Each leg of a camera aircraft ends in two thin aluminium plates, and their edges must never touch the ground. This part stands between them and takes the landing. It has to spare studio floors as well as survive tarmac.

- The plates are 9 mm apart, parallel, with ends rounded to 19 mm diameter round an M3 cross screw.
- The screw passes through the part and clamps the plates against its faces.
- The screw's axis may stand 10.5 to 13 mm above the ground.
- The leg leans outward, so the ground may meet the part at any point of its lower half.
- Worst load: 300 N on one foot.
- 900 a year; dry weather, some grit.

A round foot meets the ground the same way at any lean and needs no lining up on its screw. I turn it from acetal bar, which is tough and kinder to floors than metal, and face both ends so that the plates clamp squarely.

The diameter is 22 mm. That puts the screw 11 mm above the ground and leaves the plates' 19 mm ends 1.5 mm clear all round. The length is 9 mm, the gap between the plates.

The bore is 3.4 mm for the M3 screw. At 300 N the screw presses on the acetal with 300 / (3 × 9) = 11 MPa, well below its yield of about 65. A 1 mm chamfer on both rims keeps the edges from chipping on grit.

CAD program (FreeCAD, mm):

```python
"""Foot."""

import FreeCAD as App
import Part
from FreeCAD import Vector

M3 = 3.4  # clearance hole
FOOT_D = 22
FOOT_EDGE = 1
LEG_GAP = 9


def lathe(points):
    """The half section (radius, z) of a round piece."""
    corners = [Vector(x, 0, z) for x, z in points]
    return Part.Face(Part.makePolygon(corners + corners[:1]))


d = FOOT_D
bore = M3
length = LEG_GAP
edge = FOOT_EDGE

r, b = d / 2, bore / 2
section = lathe([(r - edge, 0), (r, edge), (r, length - edge), (r - edge, length), (b, length), (b, 0)])

result = section.revolve(Vector(0, 0, 0), Vector(0, 0, 1), 360)
Part.show(result)
```
